A plate under the robot's force sensor has to carry an insertion spindle on one side and a camera on the other. Datum: sensor axis, X toward the spindle, in mm.

- Sensor, above: pilot 31.5, 5 long; four M6 threads on 50 at 45°; 6 mm pin at X 25. These screws go in last, from below.
- Spindle, below, at X 63: 36 across, pilot 14, 5 long, three M4 threads on 25 at 60°, 180° and 300°. The pin that it inserts ends 218 below the plate, and its bore is 0.1 wider than the pin.
- Camera block, below: 50 × 24, centred on X −54, with M4 screws from above at X −68 and −44.
- Four more M4 screws higher up, at radius 38.5, ±65° and ±115° from +X, need a 3 mm key from below, past the plate.

The spindle pushes with 100 N and must not tip noticeably. Keep it light. Indoors, 500 a year.

Stiffness under the spindle sets the thickness. From the sensor's screws to the spindle is about 45 mm, and a strip 45 × 14 mm in aluminium bends 100 × 45³ / (3 × 70,000 × 10,290) = 0.004 mm. It tips by 100 × 45² / (2 × 70,000 × 10,290) = 0.00014 rad, which moves the pin's tip 218 × 0.00014 = 0.03 mm sideways, less than the 0.05 mm that the pin has on each side in its bore. So 14 mm is ample, and it also leaves room to sink screw heads from both faces.

I mill it from 6061-T6 plate. The M4 heads are sunk from above and the M6 heads from below, each on 7.5 mm of metal. The spindle and camera can then be fitted first and the plate screwed up last.

The outline is 33 mm in radius at the sensor, 19 mm at the spindle and 40 mm wide at the camera's end. Its tapering flanks save weight and leave a straight way for the key to the four screws higher up.

The part in build123d (millimetres):

```python
"""Cross plate."""

import math
from collections import namedtuple
from build123d import *

LEAD = 0.5  # lead-in chamfer
DRILL_POINT = 0.3  # of its diameter
TIGHT = 0.02
PITCH = {2.5: 0.45, 3: 0.5, 4: 0.7, 5: 0.8, 6: 1, 8: 1, 10: 1, 12: 1, 16: 1.5, 20: 1.5, 25: 1.5, 36: 1.5, 40: 1.5}  # fine from M8 up
CLEAR = {2.5: 2.9, 3: 3.4, 4: 4.5, 5: 5.5, 6: 6.6, 12: 13.5}
SINK = {3: 6, 4: 8, 5: 9.5, 6: 11}
PZ = (0, 0, 1)
NZ = (0, 0, -1)
Holes = namedtuple("Holes", "kind d depth way spots through flat", defaults=[False, False])  # spots are the mouths; way leads into the metal; flat where the floor has no room for a drill's point


def drilled(d, depth, way, spots, through=True):
    return Holes("drill", d, depth, way, spots, through)


def reamed(d, depth, way, spots, through=False):
    return Holes("ream", d, depth, way, spots, through)


def sunk(d, depth, way, spots):
    """Counterbores and spot faces."""
    return Holes("sink", d, depth, way, spots)


def bored(d, depth, way, spot, through=False):
    """A seat that fits, with its lead-in."""
    return Holes("bore", d, depth, way, [spot], through)


def polar(r, angle, at=(0, 0)):
    return at[0] + r * math.cos(math.radians(angle)), at[1] + r * math.sin(math.radians(angle))


def circle_of(d, count, start=0, at=(0, 0)):
    return [polar(d / 2, start + 360 * k / count, at) for k in range(count)]


def on_z(z, points):
    return [(a, b, z) for a, b in points]


SENSOR_D = 66
TOOL_PCD = 50
TOOL_PILOT = 31.5
TOOL_PIN = 6
CROSS_T = 14
TOOL_X = 63
TOOL_PILOT_D = 14
TOOL_SCREWS = circle_of(25, 3, 60)
CROSS_PLAN = [(-77, 10, 10), (-77, -10, 10), (0, 0, SENSOR_D / 2), (TOOL_X, 0, 19), (0, 0, SENSOR_D / 2)]
CAMERA_X = -54
CAMERA_SCREWS = [(-14, 0), (10, 0)]


def band(discs, inset=0, z=0):
    """The outline of a band laid anticlockwise round discs; a negative radius is a hollow."""
    discs = [(Vector(x, y, z), r - inset) for x, y, r in discs]
    turns = [math.atan2((b - a).Y, (b - a).X) - math.acos((r - s) / (b - a).length) for (a, r), (b, s) in zip(discs, discs[1:] + discs[:1])]
    edges = []
    for k, (centre, r) in enumerate(discs):
        start, (after, s) = turns[k - 1], discs[(k + 1) % len(discs)]
        sweep = (turns[k] - start) % math.tau - (r < 0) * math.tau
        ways = [Vector(math.cos(start + f * sweep), math.sin(start + f * sweep)) for f in (0, 0.5, 1)]
        edges += [Edge.make_three_point_arc(*(centre + w * r for w in ways)), Edge.make_line(centre + ways[2] * r, after + ways[2] * s)]
    return Wire(edges)


def turned(profile):
    """A solid of revolution about Z through corners (r, z)."""
    return Solid.revolve(Face(Wire.make_polygon([(r, 0, z) for r, z in profile])), 360, Axis.Z)


def remove(*solids):
    add(list(solids), mode=Mode.SUBTRACT)


def full_depth(holes):
    """How deep the full size goes: a through hole runs out past the wall."""
    return holes.depth + holes.through * {"tap": 2 * PITCH.get(holes.d, 0), "drill": 0.5, "ream": 1}.get(holes.kind, 0)


def pilot_depth(holes):
    """How deep the drill goes under a tap or a reamer."""
    return full_depth(holes) + (2 * PITCH[holes.d] if holes.kind == "tap" else 1)


def pilot_size(holes):
    return holes.d - PITCH[holes.d] if holes.kind == "tap" else round(holes.d - (0.2 if holes.d < 13 else 0.5), 1)


def drill(*groups):
    """Cuts groups of holes into the piece being built."""
    for holes in groups:
        r, deep = holes.d / 2, full_depth(holes)
        profile = [(0, 0), (r + LEAD, 0), (r, LEAD)] if holes.kind == "bore" else [(0, 0), (r, 0)]
        profile += [(r, deep)]
        if holes.kind in ("tap", "ream"):
            profile += [(pilot_size(holes) / 2, deep), (pilot_size(holes) / 2, pilot_depth(holes))]
        tool = turned([*profile, (0, profile[-1][1] + DRILL_POINT * holes.d * (holes.kind == "mark"))])
        remove(*(Plane(spot, z_dir=holes.way).location * tool for spot in holes.spots))


CROSS_GRIP = 7.5
TOOL_SPOTS, CAMERA_SPOTS = [(TOOL_X + x, y) for x, y in TOOL_SCREWS], [(CAMERA_X + x, y) for x, y in CAMERA_SCREWS]
CROSS_HOLES = {"sensor seat": bored(TOOL_PILOT, CROSS_T, NZ, (0, 0, CROSS_T), True), "tool seat": reamed(TOOL_PILOT_D, CROSS_T, NZ, [(TOOL_X, 0, CROSS_T)], True),
               "small head seats": sunk(SINK[4], CROSS_T - CROSS_GRIP, NZ, on_z(CROSS_T, TOOL_SPOTS + CAMERA_SPOTS)), "small screws": drilled(CLEAR[4], CROSS_GRIP, NZ, on_z(CROSS_GRIP, TOOL_SPOTS + CAMERA_SPOTS)),
               "sensor pin": reamed(TOOL_PIN + TIGHT / 2, CROSS_T, NZ, [(TOOL_PCD / 2, 0, CROSS_T)], True),
               "sensor screws": drilled(CLEAR[6], CROSS_T, PZ, on_z(0, circle_of(TOOL_PCD, 4, 45))), "sensor head seats": sunk(SINK[6], CROSS_T - CROSS_GRIP, PZ, on_z(0, circle_of(TOOL_PCD, 4, 45)))}

with BuildPart() as plate:
    extrude(Face(band(CROSS_PLAN)), CROSS_T, dir=PZ)
    drill(*CROSS_HOLES.values())

result = plate.part
```
